In a blind motor's gearbox, a worm wheel and this pinion turn together on one fixed pin, and the pinion drives the next gear.

What it has to fit (heights in mm from the lower thrust face):
- Pin: 2.5 across, hardened, standing still.
- Next gear: 30 teeth, module 0.7, 20° pressure angle, profile shift −0.3, at 14.7 centre distance, from height 7.4 to 10.4. Ratio 2.5:1.
- Worm wheel: height 0.2 to 5.2, root circle 14.7 across. From 1.7 upward it can be recessed to any shape that this part needs for its drive.
- Upper thrust face at 10.6.

It passes on up to 0.26 N m at about 400 rpm, in grease. Yearly need: 100,000.

The ratio gives 12 teeth. An unshifted 12-tooth pinion at 20° would be undercut; a shift of +0.3 just avoids that, and with the mate's −0.3 the centre distance stays 14.7.

The same teeth run the full length of 8.7. Their lower 3.5 stand in the worm wheel's recess and take its torque, while the upper end meshes with the next gear over its whole width of 3. One constant section with a plain bore is the simplest shape for a powder press.

Tooth force is 260 / 4.2 = 62 N. Over 3 mm at module 0.7 and a form factor of 0.3 that makes about 98 MPa, so the steel is hardened after sintering. Its pores are filled with oil, and it runs straight on the pin with a 2.6 bore, without a bush. About 2.2 of material remains between bore and tooth root.

CAD program (CadQuery, mm):

```python
"""First pinion. Z = 0 is its lower end, 1.7 above the lower thrust face."""

from math import acos, cos, pi, radians, sin, tan
import cadquery as cq

PRESSURE_ANGLE = 20
MODULE = 0.7
PINION_TEETH = 12
SHIFT = 0.3
BACKLASH = 0.08
GEAR_L = 10.2
THRUST_T = 1.5
GEAR_BORE = 2.6


def gear_outline(module, teeth, shift=0, backlash=BACKLASH):
    """Involute teeth, the first of them on +X."""
    angle, pitch_r = radians(PRESSURE_ANGLE), module * teeth / 2
    base_r, tip_r, root_r = pitch_r * cos(angle), pitch_r + module * (1 + shift), pitch_r - module * (1.25 - shift)
    involute = lambda a: tan(a) - a
    thickness = module * (pi / 2 + 2 * shift * tan(angle)) - backlash
    half = lambda r: thickness / (2 * pitch_r) + involute(angle) - involute(acos(base_r / max(r, base_r)))
    polar = lambda r, a: (r * cos(a), r * sin(a))
    start = max(base_r, root_r)
    radii = [start + (tip_r - start) * (k / 4) ** 1.5 for k in range(5)]
    step, foot, crest = 2 * pi / teeth, half(start), half(tip_r)

    outline = cq.Workplane("XY").moveTo(*polar(root_r, -foot))
    for k in range(teeth):
        mid = k * step
        if root_r < start:
            outline = outline.lineTo(*polar(start, mid - foot))
        outline = (
            outline.spline([polar(r, mid - half(r)) for r in radii[1:]], includeCurrent=True)
            .threePointArc(polar(tip_r, mid), polar(tip_r, mid + crest))
            .spline([polar(r, mid + half(r)) for r in radii[-2::-1]], includeCurrent=True)
        )
        if root_r < start:
            outline = outline.lineTo(*polar(root_r, mid + foot))
        outline = outline.threePointArc(polar(root_r, mid + step / 2), polar(root_r, mid + step - foot))
    return outline.close()


pinion = (
    gear_outline(MODULE, PINION_TEETH, SHIFT)
    .extrude(GEAR_L - THRUST_T)
    .faces(">Z")
    .workplane(origin=(0, 0, 0))
    .hole(GEAR_BORE)
)

result = pinion
```
